- Carries the rotor and propeller of a multirotor's lift motor.
- Datum: the motor's mounting face, z toward the propeller.
- Two bearings, 6 x 13 x 5 mm, at z = 0 to 5 and 24.5 to 29.5, fixed in the housing. They need a spring preload above the 26 N of thrust.
- Free space below the datum: 4.5 mm deep, 12 mm wide.
- Rotor hub: 6 mm bore from z = 31.5 to 45.5, with two opposed M3 grub screws at z = 41.5.
- On the hub: a propeller 11 mm thick, a 1.6 mm washer and an M6 nut with 9 mm of thread.
- Seen from the nut, it turns anticlockwise.
- Loads: 0.9 N m of torque and 0.8 N m of bending.
- Open to damp air. 200 a year.

Preload decides the lower end. A wave washer, 1.2 mm high and giving 44 N, sits under the lower bearing on an E-clip, whose 4 mm groove starts 1.9 mm below the datum. The shaft ends at -3.3 mm, inside the free space. For the spring's force to reach the balls, that bearing must slide, so its journal is 5.99 mm.

An 8 mm collar, from z = 29.5 to 31.5, stops the upper bearing's inner ring on one side and the hub on the other. In the hub the shaft is 6.015 mm, a press fit. Two flats, 0.5 mm deep, give the grub screws a seat and keep their burrs off the bore.

The top ends at 65.6 mm, 7.5 mm into the nut. For this direction of turning a right-hand thread does not work loose.

It is turned from stainless steel against damp. At 6 mm, bending gives 0.8 N m / 21 mm³ = 38 MPa, and torque 21 MPa in shear.

The part in CadQuery (millimetres):

```python
"""Lift motor shaft. The bearing at the clip slides on its journal, so that the wave washer's force reaches the balls"""

import cadquery as cq

LEAD_IN = 0.4
SHAFT_PRESS = 0.015
BEARING_SLIDE = 0.01  # a 6 mm journal in an inner ring that a spring must move, g6
B686 = (6, 13, 5, 8.2)
LIFT_CEILING, LIFT_LOW, LIFT_HIGH = 31.5, 0, 24.5
BELL_TOP = 45.5
GRUB_Z = 41.5
SHAFT_D, SHAFT_COLLAR, SHAFT_END, SHAFT_FLAT = 6, 8, -3.3, 0.5
CLIP_GROOVE = 4
CLIP_T = 0.7
GROOVE_W = 0.8
WAVE_H = 1.2  # the wave washer over the clip, as fitted; its 44 N are more than a rotor's thrust
CLIP_Z = LIFT_LOW - WAVE_H - CLIP_T  # the clip's back, on the groove's outer wall
PROP_T = 11
WASHER_T = 1.6
SPINNER_Z = BELL_TOP + PROP_T + WASHER_T
SHAFT_TOP = SPINNER_Z + 7.5
TOP_CHAMFER = 0.6

r, seat, race = SHAFT_D / 2, (SHAFT_D + SHAFT_PRESS) / 2, LIFT_HIGH + B686[2]
slide, slide_end, groove = (SHAFT_D - BEARING_SLIDE) / 2, LIFT_LOW + B686[2] + 1, CLIP_Z + GROOVE_W

shaft = (
    cq.Workplane("XZ")
    .polyline([
        (0, SHAFT_END),
        (slide - LEAD_IN, SHAFT_END),
        (slide, SHAFT_END + LEAD_IN),
        (slide, CLIP_Z),
        (CLIP_GROOVE / 2, CLIP_Z),
        (CLIP_GROOVE / 2, groove),
        (slide, groove),
        (slide, slide_end),
        (r, slide_end + 0.5),
        (r, race),
        (SHAFT_COLLAR / 2, race),
        (SHAFT_COLLAR / 2, LIFT_CEILING),
        (seat, LIFT_CEILING),
        (seat, BELL_TOP - 1),
        (r, BELL_TOP - 0.5),
        (r, SHAFT_TOP - TOP_CHAMFER),
        (r - TOP_CHAMFER, SHAFT_TOP),
        (0, SHAFT_TOP),
    ])
    .close()
    .revolve(360, (0, 0, 0), (0, 1, 0))
)

# flats for the grub screws
flats = (
    cq.Workplane("XY", origin=(0, 0, GRUB_Z))
    .pushPoints([(r, 0), (-r, 0)])
    .box(2 * SHAFT_FLAT, SHAFT_D, 5)
)

result = shaft.cut(flats)
```
